In a prosthetic pylon this part slides with the shock stroke and passes twist from rubber pads to the housing. Heights are from the housing's lower face.

Inside: a tube head, 39 mm across, its top at −2.6, with two notches 3 mm deep and 68° wide. On it stands a stem 25.4 mm across with two opposed vanes, 18° wide, 36 mm across and up to 16.5, then a journal for a bush 25 × 28 × 8 mm, held by a circlip at 25.6. Four pads, 13 to 18 mm from the axis and up to 11.9, fill the quarters beside the vanes, each needing 67°.

Outside: a bore of 39.5 below 12.5 and of 41 above 14.5, and two keys 6 mm wide, inner faces 17.7 from the axis, from 13.5 up. The housing drops 10 mm; a soft bumper at 35.5 should be met after 8.

Loads: ±25 N m each step, 4.6 kN sideways, twist stopped at 20°. 1,000 a year.

The torque reverses at every step, so this is a fatigue part. I turn it from 7075-T6 and mill the chambers, then plate it with electroless nickel, because anodising would lower its fatigue strength.

Two ribs, each 28° wide, stand between the pads. They run into the roof on 1.5 mm radii. The keyways are cut into the outside of these same ribs, where there is metal to spare. They have round lower ends, and reach low enough for the key's 10 mm of travel.

Below, the ribs end in toes 3.5 mm long that reach 2.5 mm into the head's notches: 68° less 28° leaves 20° each way before they touch.

The bush is pressed in from above. A groove outside, centred on the same height, holds two guide strips of fabric composite with PTFE (plain PTFE would creep under the 20 MPa here), so the side load passes straight through and does not tip the cup. The top ends at 27.5, 8 mm under the bumper. The skirt is 39 mm across, to clear the narrower bore.

CAD program (CadQuery, mm):

```python
"""Torsion cup."""

import math
import cadquery as cq

STROKE = 10
BODY_D = 48
BORE_D = 41
BORE_FROM = 14.5
CEILING = 40
BUSH_FROM = -17
BUSH_L = 8
BUSH_LEAD = 0.6
HEAD_BUSH_D = 28
HEAD_BUSH_FROM = 17.5
LINER_T = 1.5
LINER_W = 5.6
LINER_GROOVE_W = 5.8
RUN_PLAY = 0.1
LINER_PLAY = 0.06
RING_GAP = 1.6
WASHER_T = 0.8
BUMPER_T = 4.5
BUMPER_SQUEEZE = 2
ROD_BORE = 19.5
HEAD_D = 39
HEAD_T = 4
STEM_BLEND = 1
RIB_ANGLE = 14
RIB_CORNER = 2.8
CUP_D, CUP_BORE, ROOF_BORE, CHAMBER_D, CHAMBER_TOP = 40.6, 26, 27, 36.6, 16.5  # the cup's roof lies on the vanes
RIB_ROOT, RIB_TAPER, TOE_BLEND = 1.5, 6, 1  # the ribs run into the roof without a step, and they and their toes have round roots
TOE_H = 2.5
TOE_BORE = 32
TOE_D = 37.4
CLIP_ROOM = 31
KEY_W = 6
KEY_T = 4
KEY_FROM = 13.5
KEY_BACK = 21.7
KEY_GAP = 0.3
KEYWAY_FROM, KEYWAY_ROOT = 3, 0.5  # the cup's keyways: the centre of their round ends, and the radius at their floors
EDGE, ROOT, BREAK = 0.5, 0.4, 0.3  # lead-in chamfers, the radius in turned corners, and broken edges
FAR = 60  # beyond any piece's side
BUSH_TOP = BUSH_FROM + BUSH_L
HEAD_FROM = BUSH_TOP + RING_GAP + WASHER_T
CHAMBER_FROM = HEAD_FROM + HEAD_T
CUP_FROM = CHAMBER_FROM + STEM_BLEND
CUP_TOP = CEILING - BUMPER_T + BUMPER_SQUEEZE - STROKE
KEY_TIP = KEY_BACK - KEY_T
LINER_BORE = BORE_D - LINER_PLAY - 2 * LINER_T
LINER_FROM = HEAD_BUSH_FROM + (BUSH_L - LINER_W) / 2
LINER_GROOVE_FROM = LINER_FROM - (LINER_GROOVE_W - LINER_W) / 2


def turned_cup():
    r, skirt, groove, seat, bore = CUP_D / 2, HEAD_D / 2, LINER_BORE / 2, HEAD_BUSH_D / 2, CUP_BORE / 2
    low, bush_top, roof = CHAMBER_FROM - TOE_H, HEAD_BUSH_FROM + BUSH_L, ROOF_BORE / 2
    groove_from, groove_to = LINER_GROOVE_FROM, LINER_GROOVE_FROM + LINER_GROOVE_W
    return (
        cq.Workplane("XZ")
        .moveTo(TOE_BORE / 2, low)
        .lineTo(TOE_D / 2, low)
        .lineTo(TOE_D / 2, CUP_FROM - ROOT)
        .tangentArcPoint((ROOT, ROOT))
        .lineTo(skirt, CUP_FROM)
        .lineTo(skirt, KEY_FROM)
        .lineTo(r, BORE_FROM)
        .lineTo(r, groove_from)
        .lineTo(groove, groove_from)
        .lineTo(groove, groove_to)
        .lineTo(r, groove_to)
        .lineTo(r, CUP_TOP - BREAK)
        .lineTo(r - BREAK, CUP_TOP)
        .lineTo(CLIP_ROOM / 2, CUP_TOP)
        .lineTo(CLIP_ROOM / 2, bush_top + ROOT)
        .tangentArcPoint((-ROOT, -ROOT))
        .lineTo(seat + BREAK, bush_top)
        .lineTo(seat, bush_top - BUSH_LEAD)
        .lineTo(seat, HEAD_BUSH_FROM)
        .lineTo(roof, HEAD_BUSH_FROM)
        .lineTo(roof, CHAMBER_TOP)
        .lineTo(bore, CHAMBER_TOP - RIB_TAPER)
        .lineTo(bore, CUP_FROM + 2 * EDGE)
        .lineTo(bore + 2 * EDGE, CUP_FROM)
        .lineTo(TOE_BORE / 2 - ROOT, CUP_FROM)
        .tangentArcPoint((ROOT, -ROOT))
        .close()
        .revolve(360, (0, 0, 0), (0, 1, 0))
    )


def sector(half, inner, outer, roof):
    """Part of a ring, half degrees to each side of +x, reaching down from the roof."""
    c, s = math.cos(math.radians(half)), math.sin(math.radians(half))
    return (
        cq.Workplane("XY", origin=(0, 0, roof))
        .moveTo(inner * c, -inner * s)
        .lineTo(outer * c, -outer * s)
        .threePointArc((outer, 0), (outer * c, outer * s))
        .lineTo(inner * c, inner * s)
        .threePointArc((inner, 0), (inner * c, -inner * s))
        .close()
        .extrude(-FAR)
    )


def round_roof(room, root):
    """Round the roof's edges, all but the innermost."""
    return room.faces(">Z").edges().sort(lambda edge: edge.positionAt(0.5).Length)[1:].fillet(root)


def chamber():
    """The room between the cup's two ribs, about +x."""
    room = sector(90 - RIB_ANGLE, ROD_BORE / 4, CHAMBER_D / 2, CHAMBER_TOP)
    room = room.edges("|Z").edges(">X").fillet(RIB_CORNER)
    return round_roof(room, RIB_ROOT)


def toe_gap():
    return round_roof(sector(90 - RIB_ANGLE, ROD_BORE / 4, BODY_D / 2, CUP_FROM), TOE_BLEND)


def keyway():
    """It stands on its floor, on the +y side, and is open toward the cup's top."""
    width = KEY_W + RUN_PLAY
    return (
        cq.Workplane("XZ", origin=(0, KEY_TIP - KEY_GAP, KEYWAY_FROM + FAR / 2))
        .slot2D(FAR + width, width, 90)
        .extrude(-KEY_T)
        .faces("<Y")
        .edges()
        .fillet(KEYWAY_ROOT)
    )


def cut_twice(part, tool):
    """Cut on both sides of the axis."""
    return part.cut(tool).cut(tool.rotate((0, 0, 0), (0, 0, 1), 180))


def make_torsion_cup():
    part = turned_cup()
    part = cut_twice(part, chamber())
    part = cut_twice(part, toe_gap())
    part = part.faces("<Z").edges("%LINE").chamfer(EDGE)
    return cut_twice(part, keyway())


result = make_torsion_cup()
```
